A geared actuator steers or drives a rover's wheel. This part holds its output bearings and its gear. Sixteen a year; dusty ground.

Positions from the output flange's outer face, toward the motor:
- shaft seal, 47 x 7, at 10 to 17
- taper bearing cups, 47 x 9, at 25 to 34 and 47 to 56, their backs facing each other
- a gear cup, 43 across, turning from 66 on
- fixed gear ring, 60 across, at 86 to 92.5, with a 48 pilot 2.5 long below it and twelve M3 screws on a 54 circle
- end flange: 60 pilot, 72 outside, from 101, to be dust-tight with a 1.5 mm O-ring
- carrier plate: 72 bore, four 5.5 holes on an 82 circle, against a face at 58
- a cable clip's M4 stud at the side, at 76.5
- a 5 mm pin, turning at radius 29.5 and reaching to 13, must stop at ±95°

Loads: 50 N m of torque; 5 kN sideways on each cup.

Bearings and gear must share one axis, so I turn the housing from a single piece of 6061 bar and then drill and mill the rest.

The cup seats are 46.98, a 0.02 press. Between them a 13 mm shoulder with a 42 bore backs both cups and takes their thrust. The 5 kN presses sideways into walls at least 11.5 mm thick. The seal uses the lower seat's outer end. Above, the bore opens to 48.4 for the gear cup and to 60 for its ring.

The outside is 72 at the carrier's pilot and 92 at the barrel, which leaves 2.5 mm outside the M5 threads.

The stop is an arc slot in the nose, 6 wide and 4 deep. Its ends catch the pin at ±95°. At 50 N m the pin presses with 1.7 kN, about 135 MPa, under the alloy's 276 yield. The O-ring groove lies at the mouth, where a turning tool reaches it.

The part in build123d (millimetres):

```python
"""Actuator housing."""

import math
from collections import namedtuple
from build123d import *

FINE = {16: 1.5, 30: 1.5}
PITCH = {2: 0.4, 3: 0.5, 4: 0.7, 5: 0.8, 6: 1.0, 8: 1.25, **FINE}  # ISO 261
CLEAR = {3: 3.4, 4: 4.5, 5: 5.5, 6: 6.6, 8: 9.0}  # ISO 273 medium
REAMED, REAMER_ROOM = 0.2, 2  # a reamed hole is drilled so much smaller, and so much deeper
SUNK_HEAD = 2.24  # ISO 10642 head over thread diameter
UP = (0, 0, 1)
DOWN = (0, 0, -1)
LEFT = (-1, 0, 0)
UNDER = (Align.CENTER, Align.CENTER, Align.MAX)
Holes = namedtuple("Holes", "kind at along size depth blind", defaults=[False])


def polar(radius, angle):
    return radius * math.cos(math.radians(angle)), radius * math.sin(math.radians(angle))


def bolt_circle(circle, count, start=0, about=(0, 0)):
    return moved([polar(circle / 2, start + 360 * k / count) for k in range(count)], about)


def moved(points, by):
    return [(x + by[0], y + by[1]) for x, y in points]


def on(points, z):
    return [(x, y, z) for x, y in points]


STEER_STOP = 95
EDGE = 0.5  # lead-in chamfer
SLIP = 0.05  # comes off a pilot
IN_SEAT = 0.02
MAIN_BEARING, MAIN_CUP_W = (30, 47, 12), 9  # 32906, taper rollers
SEAL_RING = 30, 35, 13  # needle bearing inner ring, the seal's hard track
SEAT_D = MAIN_BEARING[1] - IN_SEAT
SHOULDER_BORE = 42
FLANGE_T = 9
NOSE_Z, NOSE_D = FLANGE_T + 1, 70
MOUNT_Z, MOUNT_PILOT_D, MOUNT_PILOT_L = 58, 72, 12
MOUNT_BOLTS = bolt_circle(82, 4, 45)
BARREL_D, BARREL_END, NECK_D, HOUSING_END = 92, 84, 72, 101
LOWER_SEAT_Z, UPPER_SEAT_Z = FLANGE_T + SEAL_RING[2] + MAIN_BEARING[2], 47  # the two bearings stand back to back
STOP_R = 29.5
STOP_PIN_D = 5
STOP_SLOT_W, STOP_SLOT_DEPTH = 6, 4
STOP_SLOT_HALF = STEER_STOP - math.degrees((STOP_SLOT_W - STOP_PIN_D) / 2 / STOP_R)
SPLINE_D = 60
SPLINE_Z = 86
SPLINE_PILOT_D = 48
SPLINE_BOLTS = bolt_circle(54, 12, 15)
RING_GROOVE_D = 62.4
RING_GROOVE_W = 2.1
CLAMP_SCREW_Z = 76.5
CLAMP_STUD = 6
HOUSING = [
    (SEAT_D, NOSE_Z, EDGE), (NOSE_D, NOSE_Z, EDGE), (NOSE_D, MOUNT_Z - MOUNT_PILOT_L - 1), (MOUNT_PILOT_D - SLIP, MOUNT_Z - MOUNT_PILOT_L),
    (MOUNT_PILOT_D - SLIP, MOUNT_Z), (BARREL_D, MOUNT_Z, EDGE), (BARREL_D, BARREL_END, 1), (NECK_D, BARREL_END), (NECK_D, HOUSING_END, EDGE),
    (RING_GROOVE_D, HOUSING_END, 0.3), (RING_GROOVE_D, HOUSING_END - RING_GROOVE_W), (SPLINE_D, HOUSING_END - RING_GROOVE_W, 0.3), (SPLINE_D, SPLINE_Z),
    (SPLINE_PILOT_D + 0.4, SPLINE_Z), (SPLINE_PILOT_D + 0.4, UPPER_SEAT_Z + MAIN_CUP_W + 2), (SEAT_D, UPPER_SEAT_Z + MAIN_CUP_W), (SEAT_D, UPPER_SEAT_Z),
    (SHOULDER_BORE, UPPER_SEAT_Z), (SHOULDER_BORE, LOWER_SEAT_Z), (SEAT_D, LOWER_SEAT_Z),
]
HOUSING_HOLES = [
    Holes("tapped", on(MOUNT_BOLTS, MOUNT_Z), UP, 5, 12, True), Holes("tapped", [(BARREL_D / 2, 0, CLAMP_SCREW_Z)], LEFT, 4, CLAMP_STUD + 2, True),
    Holes("tapped", on(SPLINE_BOLTS, SPLINE_Z), DOWN, 3, 6.5, True),
]


def facing(points, along):
    """A place at each point whose -z runs along the given way, as a drill or a screw's shank does."""
    return [Location(Plane(tuple(p), z_dir=-Vector(along))) for p in points]


def drill(points, along, d, depth):
    with Locations(*facing(points, along)):
        Cylinder(d / 2, depth, align=UNDER, mode=Mode.SUBTRACT)


def cut_holes(table):
    for holes in table:
        drill(holes.at, holes.along, CLEAR[holes.size] if holes.kind == "sunk" else holes.size, holes.depth)
        if holes.kind == "tapped" and holes.blind:
            drill(holes.at, holes.along, holes.size - PITCH[holes.size], holes.depth + 3 * PITCH[holes.size])
        if holes.kind == "reamed" and holes.blind:
            drill(holes.at, holes.along, holes.size - REAMED, holes.depth + REAMER_ROOM)
        if holes.kind == "sunk":
            head = SUNK_HEAD * holes.size / 2
            with Locations(*facing(holes.at, holes.along)):
                Cone(1, head, head - 1, align=UNDER, mode=Mode.SUBTRACT)


def chamfered(outline):
    """The corners (radius, z) of a turned outline, with its chamfers cut."""
    corners, points = [Vector(row[0] / 2, row[1]) for row in outline], []
    for k, (row, corner) in enumerate(zip(outline, corners)):
        neighbours = corners[k - 1], corners[(k + 1) % len(corners)]
        points += [corner + (n - corner).normalized() * row[2] for n in neighbours] if len(row) > 2 else [corner]
    return [(p.X, p.Y) for p in points]


def turn(outline, mode=Mode.ADD):
    with BuildSketch(Plane.XZ) as half:
        Polygon(*chamfered(outline), align=None)
    revolve(half.sketch, Axis.Z, mode=mode)


def raise_from(sketch, z0, z1, mode=Mode.ADD):
    extrude(Pos(0, 0, z0) * sketch, z1 - z0, dir=UP, mode=mode)


def stop_slot():
    with BuildSketch() as slot:
        with BuildLine(mode=Mode.PRIVATE) as path:
            CenterArc((0, 0), STOP_R, 180 - STOP_SLOT_HALF, 2 * STOP_SLOT_HALF)
        SlotArc(path.edge(), STOP_SLOT_W)
    return slot.sketch


with BuildPart() as housing:
    turn(HOUSING)
    raise_from(stop_slot(), NOSE_Z, NOSE_Z + STOP_SLOT_DEPTH, Mode.SUBTRACT)
    cut_holes(HOUSING_HOLES)

result = housing.part
```
